- Job: joins the flange nut of a 25 mm ball screw to a lifted plate. The nut must be free to shift 0.8 mm sideways, but not to turn.
- Datum: the plate's top face, on the screw's axis.
- Plate: 12 mm thick, bore 50 H7, four countersunk M6 holes from below on a 66 mm circle at 45°.
- Nut: body 40 mm across, reaching 40 mm below its flange; flange 62 x 10 mm with 6.6 mm holes on a 51 mm circle, two of them at 0° and 180°. It rests on a rubber pad, 3.5 mm thick when pressed.
- A cap 25 mm high closes over the flange, with six M6 screws on a 77 mm circle, the first at 30°.
- At the upper stop a fixed housing, 62 mm across, is 128 mm above the datum, and the screw heads under its flange are at 140 mm. At the lower stop the screw ends 40 mm above it, and the nut must still be on it.
- Load: 12 kN peak either way, 10.6 N m on the nut (lead 5 mm, efficiency 0.9).
- 30 a year.

Two stops set the height. Post and cap together must stay under 128 mm, and the nut's lower end, 36.5 mm below the post's top, must stay above 40 mm. At 97 mm the cap clears the housing by 6 mm, and 20 mm of screw remain below the nut. The heads of the cap's screws, 10 mm across and 6 mm high, rise to 128 mm, but pass 2.5 mm outside the housing and stay 12 mm below the heads under its flange.

The post is turned from thick-walled 6061-T6 tube. Its 43 mm bore clears the nut by 1.5 mm. The outside is 90 mm, to hold the cap's threads on their 77 mm circle; strength asks for far less, as 12 kN on 4,910 mm² is 2.4 MPa. A 4 mm spigot centres it in the plate.

Lifting pulls the post upward through the cap, so both ends have blind M6 threads: six on top and four below, with 3 kN on each lower screw at the peak. Two reamed 5 mm holes, 12 mm deep, take pins against turning, with 210 N on each and 0.8 mm of play.

The model, in CadQuery:

```python
"""Nut post."""

import math
import cadquery as cq

PITCH = {4: 0.7, 5: 0.8, 6: 1, 8: 1.25, 10: 1.5, 12: 1.75, 16: 2}
POST_SPIGOT = 50
POST_SPIGOT_H = 4
POST_PCD = 66
NUT_POST_D = 90
NUT_POST_H = 97
NUT_D = 40
NUT_PCD = 51
NUT_FLOAT = 1.5
NUT_CAP_PCD = 77


def ring_of(pcd, count, start=0):
    turns = [math.radians(start + 360 * k / count) for k in range(count)]
    return [(pcd / 2 * math.cos(a), pcd / 2 * math.sin(a)) for a in turns]


def sink(body, points, z, d, depth):
    """Cuts round holes from height z: upwards for a positive depth, downwards for a negative one."""
    face = cq.Workplane("XY", origin=(0, 0, z))
    return body.cut(face.pushPoints(points).circle(d / 2).extrude(depth))


def tap(body, points, z, d, depth):
    """Cuts the holes; under a blind thread the tap drill goes three pitches further."""
    further = math.copysign(3 * PITCH[d], depth)
    body = sink(body, points, z, d, depth)
    return sink(body, points, z, d - PITCH[d], depth + further)


POST_SCREWS, NUT_CAP_SCREWS, NUT_PINS = ring_of(POST_PCD, 4, 45), ring_of(NUT_CAP_PCD, 6, 30), ring_of(NUT_PCD, 2)
NUT_PIN_D = 5
NUT_PIN_IN = 12


def post_foot(d, bore):
    """The spigot centres the post in the plate's bore."""
    r, spigot = d / 2, POST_SPIGOT / 2 - 0.03
    return [(bore / 2, -POST_SPIGOT_H), (spigot - 0.5, -POST_SPIGOT_H), (spigot, 0.5 - POST_SPIGOT_H), (spigot, 0), (r - 0.5, 0), (r, 0.5)]


def nut_post_outline():
    r, bore, top = NUT_POST_D / 2, NUT_D / 2 + NUT_FLOAT, NUT_POST_H
    return [*post_foot(NUT_POST_D, 2 * bore), (r, top - 0.5), (r - 0.5, top), (bore, top)]


post = cq.Workplane("XZ").polyline(nut_post_outline()).close().revolve(360, (0, 0, 0), (0, 1, 0))
post = tap(post, POST_SCREWS, 0, 6, 15)
post = tap(post, NUT_CAP_SCREWS, NUT_POST_H, 6, -17)
post = sink(post, NUT_PINS, NUT_POST_H, NUT_PIN_D, -NUT_PIN_IN)

result = post
```
